In an outdoor 12 kV breaker the middle phase enters and leaves a gas-filled tank through two insulated bushings. This is the live core of one, from the line lug outside to a flexible braid inside. Positions run along its axis from the breaker's centre plane, in mm.

- Braid: one vertical M10 screw at 160; its flat end covers 148 to 173.
- Line lug: two vertical M12 bolts at 520 and 560; it lies flat from 500 to the conductor's end at 580.
- Insulation encloses the conductor from 176, where it is 52 across, to 466, where it is 36 across. The conductor must neither turn nor slide in it.
- Current: 630 A continuously, 20 kA for 4 s.
- Line load: 500 N vertically at 540.
- Outside: weather, -40 to +40 °C. Inside: dry SF6.
- Needed: 6,000 a year.

A 20 mm rod of ETP copper has 314 mm², so 630 A makes 2 A/mm². Without cooling, 20 kA for 4 s heats it by (20,000/314)² x 4 x 0.025/3.45 = 118 K. That takes a rod at 80 °C in service to about 200 °C; 0.025 is copper's resistivity halfway. A bushing is usually passed by such a sum only up to 180 °C, so a test with 20 kA for 4 s must still show that the insulation bears it and keeps its hold on the rod.

Both ends are pressed flat from the rod itself, to 8 x 39.2 mm. That is again 314 mm², and there is no joint between rod and pad. The inner flat is 30 mm long for the braid, the outer one 81 mm for the lug. They are pierced 11 mm for M10 and 13 mm for M12, and the whole piece is tinned for its bolted joints.

Each flat runs out into the round over 24 mm. The inner run-out lies almost wholly in the insulation, where its width stops the rod from turning or being pulled out. From there outward the rod stays round, because edges would crowd the electric field.

The line load bends the outer flat at its root with 500 x 41/418 = 49 MPa.

The part in FreeCAD (millimetres):

```python
"""Straight conductor."""

import math
import FreeCAD as App
import Part
from FreeCAD import Vector


def polar(radius, angle, centre=(0, 0)):
    return (centre[0] + radius * math.cos(math.radians(angle)), centre[1] + radius * math.sin(math.radians(angle)))


SPAN = 1160
ROD_D = 20
PAD_T = 0.4 * ROD_D
PAD_WIDE = 1.96 * ROD_D
PAD_EDGE = 0.6  # radius
PAD_LONG = 81  # the line lug lies on 80 of it
PAD_BLEND = 1.2 * ROD_D  # the run-out that the flattening die leaves
PAD_HOLE = 13  # for the line lug's two M12
PAD_HOLE_END = 20  # from the conductor's end to the first hole
PAD_HOLE_PITCH = 40  # as on the line lug
TAIL_X = 175
INNER_PAD_X = 145
INNER_HOLE_X = 160
INNER_HOLE = 11

UP = Vector(0, 0, 1)
RIGHT = Vector(1, 0, 0)


def quarter(x, radius, k, centre=(0, 0)):
    """The k-th quarter of a circle across the rod at x, its centre given as (y, z)."""
    points = [Vector(x, *polar(radius, 90 * k + a, centre)) for a in (0, 45, 90)]
    return Part.Arc(*points).toShape()


def pad(root, way, length, hole, places):
    """A rod's end pressed flat, from the point where the flat begins. Each corner of the flat runs out into a quarter of the round."""
    y, z = PAD_WIDE / 2 - PAD_EDGE, PAD_T / 2 - PAD_EDGE
    centres = [(y, z), (-y, z), (-y, -z), (y, -z)]
    quarters = [quarter(root - way * PAD_BLEND, ROD_D / 2, k) for k in range(4)]
    corners = [quarter(root, PAD_EDGE, k, centres[k]) for k in range(4)]

    outline, skin = [], []
    for k in range(4):
        a = corners[k - 1].Vertexes[-1].Point
        b = corners[k].Vertexes[0].Point
        c = quarters[k].Vertexes[0].Point
        outline += [Part.LineSegment(a, b).toShape(), corners[k]]
        skin += Part.makeRuledSurface(quarters[k], corners[k]).Faces
        skin.append(Part.Face(Part.makePolygon([c, a, b, c])))
    flat = Part.Face(Part.Wire(outline))

    shell = Part.makeShell([*skin, flat, Part.Face(Part.Wire(quarters))])
    shell.sewShape()
    blend = Part.makeSolid(shell)

    plate = flat.extrude(RIGHT * (way * length))
    for at in places:
        plate = plate.cut(Part.makeCylinder(hole / 2, PAD_T, Vector(at, 0, -PAD_T / 2), UP))
    return blend.fuse(plate)


start, end, tip = TAIL_X + PAD_BLEND, SPAN / 2 - PAD_LONG - PAD_BLEND, SPAN / 2 - PAD_HOLE_END
rod = Part.makeCylinder(ROD_D / 2, end - start, Vector(start, 0, 0), RIGHT)
inner_pad = pad(TAIL_X, -1, TAIL_X - INNER_PAD_X, INNER_HOLE, [INNER_HOLE_X])
outer_pad = pad(SPAN / 2 - PAD_LONG, 1, PAD_LONG, PAD_HOLE, [tip, tip - PAD_HOLE_PITCH])

result = rod.multiFuse([inner_pad, outer_pad])
Part.show(result)
```
